- Upright at one rear corner of a benchtop printer's cabinet, 405 mm from sill to corner piece. 50 a year.
- Datum: outer lower corner. "In" is from the side face, "forward" from the rear face.
- Sill below: two clearance holes for M4, 9 and 21 forward, 24 in.
- Side window: 5 mm pane with 2.5 mm of seal on each face, squeezed to 2 in the groove, its middle 11.5 in; the seal sits 6 deep in the post's front face.
- Corner piece above: a spigot 19.6 x 26.6 mm, 35 long, from 4.2 forward and 28.2 in, with an M3 insert 377 up that faces inward and a 7 mm hole right across it, 390 up and 14 forward.
- Rear cross-beam: its end lies on the inner side face, 58 in; an M6 screw comes from outside, 390 up, 14 forward.
- Rear cover: flange on the front face, M4 hole 74 up, 24 in.
- Load: a quarter of a 42 kg machine lifted by its roof, about 103 N.
- Three more uprights and two roof rails meet the same windows and spigots: 300 lengths a year.

The groove and the spigot's socket run the full length, and 300 lengths a year share them. That pays for an extrusion die, so the post is sawn from a 28 x 58 mm profile in 6063-T6, drilled in a jig and powder coated.

- The groove is 9 wide and 6 deep, for pane and seal.
- One cell, 20 x 27 mm, takes the spigot with 0.2 mm of play all round.
- Between the two cells lies a solid web 8 mm thick, its middle 24 in. Both sill screws and the cover's screw thread into it, so no nuts or inserts are needed.
- The sill threads are 12 deep. Lifting the machine puts about 52 N on each.
- The M6 hole goes right through, so one long screw clamps post and beam together and passes through the spigot on its way. The spigot's play keeps that force off it; its own M3 screw draws it against the inner wall.
- The spigot's screw is countersunk in the 3 mm inner wall and leaves that face flat.

The part in CadQuery (millimetres):

```python
"""Far rear post."""

import cadquery as cq

PITCH = {2.5: 0.45, 3: 0.5, 4: 0.7, 5: 0.8, 6: 1.0}  # metric coarse
CLEAR = {2.5: 2.9, 3: 3.4, 4: 4.5, 5: 5.5, 6: 6.6}
TOP = 580
FOOT_H = 4
SHOULDER_R, BAND, FRAME_D = 129, 28, 58
ARC_Z = TOP - SHOULDER_R
GROOVE, GROOVE_DEPTH = (7, 16), 6  # the window's groove, from the outside face
FRAME_WEB, FRAME_CELL = 24, ((4, 24), (28, 55))  # the solid web that takes screws, and the cell for the spigots
POST_SCREWS = (9, 21)
SPIGOT_SCREW = 28
BEAM_SCREW = 15  # down from the seam between post and corner piece
SILL_H = 42
SILL_TOP = FOOT_H + SILL_H
POST_L = ARC_Z - SILL_TOP
COVER_SCREW_Z = 120


def oblong(us, vs):
    """A bar as long as the post, from its outer corner."""
    return (
        cq.Workplane("XY")
        .box(us[1] - us[0], vs[1] - vs[0], POST_L, centered=False)
        .translate((-us[1], -vs[1], 0))
    )


def tap(size, depth):
    """A blind thread, with its core hole three pitches deeper.

    The core hole ends in the point of a 118 degree drill."""
    core = size - PITCH[size]
    bottom = depth + 3 * PITCH[size]
    return (
        cq.Workplane("XZ")
        .polyline([
            (0, 0),
            (size / 2, 0),
            (size / 2, depth),
            (core / 2, depth),
            (core / 2, bottom),
            (0, bottom + 0.3 * core),
        ])
        .close()
        .revolve(360, (0, 0, 0), (0, 1, 0))
    )


# The side frame's extrusion
g = BAND - GROOVE_DEPTH
part = (
    oblong((0, BAND), (0, FRAME_D)).edges("|Z").fillet(1)
    .cut(oblong((g, BAND), GROOVE))
    .cut(oblong((4, g - 3), (3, FRAME_WEB - 4)).edges("|Z").fillet(1))
    .cut(oblong(*FRAME_CELL).edges("|Z").fillet(1))
)

for a in POST_SCREWS:
    part = part.cut(tap(4, 12).translate((-a, -FRAME_WEB, 0)))

part = part.cut(
    tap(4, 9)
    .rotate((0, 0, 0), (0, 1, 0), 90)
    .translate((-BAND, -FRAME_WEB, COVER_SCREW_Z - SILL_TOP))
)

# Spigot screw, countersunk for ISO 10642, and the beam's screw right through
inside = cq.Workplane("XZ", origin=(0, -FRAME_D, 0))
part = (
    part.copyWorkplane(inside)
    .pushPoints([(-BAND / 2, POST_L - SPIGOT_SCREW)])
    .cskHole(CLEAR[3], 2.24 * 3, 90, depth=4)
    .copyWorkplane(inside)
    .pushPoints([(-BAND / 2, POST_L - BEAM_SCREW)])
    .hole(CLEAR[6], FRAME_D)
)

result = part
```
